- An arm that lets a handle's crank rock a steel bail, which works a switch.
- Datum: the bail's pivot, with Y along the bail's leg and X square to it.
- The leg is flat, 4 mm thick and 30 mm wide, centred on X 0; it is free for joining from Y 41 to 80 mm.
- The arm lies on the leg's inner face and must move rigidly with it.
- It carries a pin, square to its face, at X 162.7, Y 51.4 mm. The pin's tail is 6 mm in diameter and its collar 2.5 mm thick.
- The crank sweeps past 7.5 mm from the leg's inner face.
- Worst load: 200 N on the pin, across the arm and in its plane.
- Indoors; 1,500 a year.

The push lies in the arm's own plane, so a flat bar on edge to the load is stiff enough without folds. I laser cut it from 3 mm S355, weld it to the bail and zinc plate the two together.

Thickness is limited by the crank: 7.5 mm less 3 mm of arm and 2.5 mm of collar leaves 2 mm of air.

The bar is 25 mm wide and 189 mm long. From the leg's edge to the pin is 148 mm, so the bending stress there is 200 x 148 / 312.5 = 95 MPa. That leaves margin for the twist that the pin adds by standing off the face.

At the leg, the arm laps the full 30 mm width, which gives the weld length on both edges. At the other end, a 6.1 mm hole takes the pin's tail, with 11 mm of metal beyond its centre.

The model, in OpenSCAD:

```openscad
// Link. Its origin lies on the middle of the bail's leg, 59 mm from the pivot (X 0, Y 59 from the brief's datum).
// X runs to the pin, 2.7 degrees off square to the leg, toward the pivot; the face Z = 0 lies on the leg.
// BAIL_PIVOT and LINK_PIN are places in the switch's box, where the bail stands turned by BAIL_TILT.

$fn = 96;

PLATE = 3;
BAR = 25;
BAIL_PIVOT = [312, 15];
BAIL_TILT = 8;
BAIL_W = 30;
LINK_ROOT = [0, 59];
LINK_PIN = [466, 88.5];
PIVOT_TAIL = 6;

eps = 0.01;

function swung(point, angle, origin = [0, 0]) =
    origin + [point.x * cos(angle) - point.y * sin(angle),
              point.x * sin(angle) + point.y * cos(angle)];

LINK_AT = swung(LINK_ROOT, BAIL_TILT, BAIL_PIVOT);

module panel(x0, x1, y0, y1, radius) {
    offset(r = radius)
        offset(delta = -radius)
            translate([x0, y0])
                square([x1 - x0, y1 - y0]);
}

reach = norm(LINK_PIN - LINK_AT);

difference() {
    linear_extrude(PLATE)
        panel(-BAIL_W / 2, reach + 11, -BAR / 2, BAR / 2, 2);
    translate([reach, 0, -eps])
        cylinder(d = PIVOT_TAIL + 0.1, h = PLATE + 2 * eps);
}
```
